This is the wrist link of a dispensing arm. It carries the tool's twist drive and swings about the bend axis. Datum: wrist centre, y along the bend axis, z toward the tool.

- At y = +33: reducer output, Ø120, with a Ø44 pilot 3 mm long and six M8 threads on a Ø78 circle.
- At y = −39: hollow trunnion, same pilot and circle. Its screws run through to the reducer.
- It swings in a slot 82 mm wide, between cheeks that end 104.3 mm from the axis.
- At z = 160: drive housing, Ø220, with a Ø184 pilot 3 mm long and twelve M6 screws on Ø200. The drive hangs down to z = 129 within Ø104.
- Wires come in through the trunnion and turn up to the drive. They need an M5 tie point and an M5 earth point.
- Torque about the bend axis: 300 N m standing, 840 N m peak.
- Keep it light, as the elbow drive has little in hand.
- 30 a year, used indoors.

A narrow tongue has to open into a wide bowl, both hollow for the wires. At 30 a year that is a cored sand casting, in A356-T6 for weight.

The tongue is 104 mm wide and runs in the 82 mm slot. Its sides are milled, to y = −39 for the trunnion and y = 33 for the reducer. A Ø44 bore takes both pilots, and six 9 mm holes let the long M8 screws clamp trunnion, tongue and reducer together.

A Ø24 hole leads the wires from the bore into an 86 × 54 mm pocket, with the tie thread in its floor. The walls left round the pocket have a section modulus of about 71,000 mm³, so 840 N m gives 12 N/mm².

The bowl's rim is 21 mm thick at the seam, which leaves room for the pilot recess and for M6 threads 13 mm deep. Left as cast, the bowl's underside would be 104.2 mm from the axis at the slot's edge and overlap the cheeks by 0.1 mm, and sand castings vary by a millimetre or more. So the underside has flats milled at z = 106, from y = ±39 outward, in the same clampings as the tongue's sides. They clear the cheeks by 1.7 mm, all of it left for the cheeks' own variation, and begin 2 mm inside the slot's walls. The bowl's floor is 14 mm thick there.

CAD program (CadQuery, mm):

```python
"""Tilt housing."""

import math
import cadquery as cq


def ring(count, r):
    return [(r * math.cos(2 * math.pi * k / count), r * math.sin(2 * math.pi * k / count)) for k in range(count)]


PITCH = {3: 0.5, 4: 0.7, 5: 0.8, 6: 1, 8: 1.25, 10: 1.5, 12: 1.75, 16: 2, 20: 2.5}
CLEARANCE = {3: 3.4, 4: 4.5, 5: 5.5, 6: 6.6, 8: 9, 10: 11, 12: 13.5, 16: 17.5, 20: 22}
DRAFT = 1
LEAD_IN = 0.5
DRILL_POINT = 0.3  # of the diameter
TONGUE_HALF, BEND_FACE = 39, 33  # the reducer's output is sunk into the tongue
BEND_REDUCER = dict(out_r=60)
TONGUE_BOLTS, TONGUE_BORE = ring(6, 39), 44
TONGUE_R, TONGUE_CAST, TILT_SEAM = 52, 37, 160
WRIST_DRUM_R = 110
BOWL_BOTTOM, BOWL_ROOT = 96, 114
TILT_INSIDE = [(0, 118), (78, 122), (87, 131), (89, TILT_SEAM), (0, TILT_SEAM)]
CHEEK_FLAT_Z = 106  # flats milled under the bowl, from the tongue's sides outward, clear the fork's cheeks
TONGUE_ROOM, TONGUE_ROOM_Z = (86, 54, 10), 45
TILT_PILOT_R = 92
DRUM_BOLTS = ring(12, 100)


def turned(points, plane="XZ", origin=(0, 0, 0)):
    """Revolves a section of (radius, height) points about the plane's upright axis."""
    return cq.Workplane(plane, origin=origin).polyline(points).close().revolve(360, (0, 0, 0), (0, 1, 0))


def tapped(body, level, points, d, depth):
    return (
        body.copyWorkplane(cq.Workplane("XY", origin=(0, 0, level)))
        .pushPoints(points)
        .hole(d, depth)
        .pushPoints(points)
        .hole(d - PITCH[d], depth + 3 * PITCH[d])
    )


def zero_mark(level, point):
    """A dimple. With an axis at zero, those on its two links are in line: this names the motor's turn, and the encoder gives the rest."""
    return turned([(0, 0), (1, 0), (1, 2.5), (0, 2.5 + DRILL_POINT * 2)], origin=(*point, level))


def lean(height):
    return height * math.tan(math.radians(DRAFT))


def tilt_outside():
    tongue = (
        cq.Workplane("XZ")
        .moveTo(-TONGUE_R, 0)
        .threePointArc((0, -TONGUE_R), (TONGUE_R, 0))
        .lineTo(TONGUE_R, BOWL_ROOT)
        .lineTo(-TONGUE_R, BOWL_ROOT)
        .close()
        .extrude(TONGUE_CAST, taper=DRAFT)
        .mirror("XZ", union=True)
    )
    high = TONGUE_HALF - TONGUE_CAST
    pad = turned(
        [
            (0, -TONGUE_CAST),
            (TONGUE_R - 1.5, -TONGUE_CAST),
            (TONGUE_R - 1.5 - 3 * lean(high), -TONGUE_HALF),
            (0, -TONGUE_HALF),
        ],
        "XY",
    )
    bowl = (
        cq.Workplane("XZ")
        .moveTo(0, BOWL_BOTTOM)
        .lineTo(90, BOWL_ROOT)
        .lineTo(98, 120)
        .threePointArc((106, 140), (WRIST_DRUM_R, TILT_SEAM))
        .lineTo(0, TILT_SEAM)
        .close()
        .revolve(360, (0, 0, 0), (0, 1, 0))
    )
    return tongue.union(pad).union(bowl)


def tilt_room():
    length, width, corner = TONGUE_ROOM
    shaft = (
        cq.Workplane("XY", origin=(0, 0, TONGUE_ROOM_Z))
        .rect(length, width)
        .extrude(TILT_SEAM - TONGUE_ROOM_Z)
        .edges("|Z")
        .fillet(corner)
    )
    return turned(TILT_INSIDE).union(shaft)


housing = tilt_outside().cut(tilt_room())

# cheek flats
for y in (TONGUE_HALF, -TONGUE_HALF - WRIST_DRUM_R):
    flat = cq.Workplane("XY").box(
        2 * WRIST_DRUM_R, WRIST_DRUM_R, CHEEK_FLAT_Z - BOWL_BOTTOM, centered=(True, False, False)
    )
    housing = housing.cut(flat.translate((0, y, BOWL_BOTTOM)))

# pilot and drum bolts
pilot = turned(
    [
        (0, TILT_SEAM),
        (TILT_PILOT_R + LEAD_IN, TILT_SEAM),
        (TILT_PILOT_R, TILT_SEAM - LEAD_IN),
        (TILT_PILOT_R, TILT_SEAM - 4),
        (0, TILT_SEAM - 4),
    ]
)
housing = housing.cut(pilot)
housing = tapped(housing, TILT_SEAM, DRUM_BOLTS, 6, 13)

# way, pillar, earth and zero
way = cq.Workplane("XY", origin=(0, 0, 15)).circle(24 / 2).extrude(TONGUE_ROOM_Z - 15)
housing = housing.cut(way)
housing = tapped(housing, TONGUE_ROOM_Z, [(0, 17)], 5, 10)
earth_seat = cq.Workplane("XY", origin=(0, -37, 121)).circle(14 / 2).extrude(-1.5)
housing = tapped(housing.cut(earth_seat), 121, [(0, -37)], 5, 11.5)
housing = housing.cut(zero_mark(112.5, (0, -85)))

# reducer seat, bore and bolts
face = cq.Workplane("XZ", origin=(0, BEND_FACE, 0))
seat = face.circle(BEND_REDUCER["out_r"] + 1).extrude(BEND_FACE - TONGUE_HALF)
bore_r = TONGUE_BORE / 2
bore = turned(
    [
        (0, BEND_FACE),
        (bore_r + LEAD_IN, BEND_FACE),
        (bore_r, BEND_FACE - LEAD_IN),
        (bore_r, LEAD_IN - TONGUE_HALF),
        (bore_r + LEAD_IN, -TONGUE_HALF),
        (0, -TONGUE_HALF),
    ],
    "XY",
)
bolts = face.pushPoints(TONGUE_BOLTS).circle(CLEARANCE[8] / 2).extrude(BEND_FACE + TONGUE_HALF)
housing = housing.cut(seat).cut(bore).cut(bolts)

result = housing
```
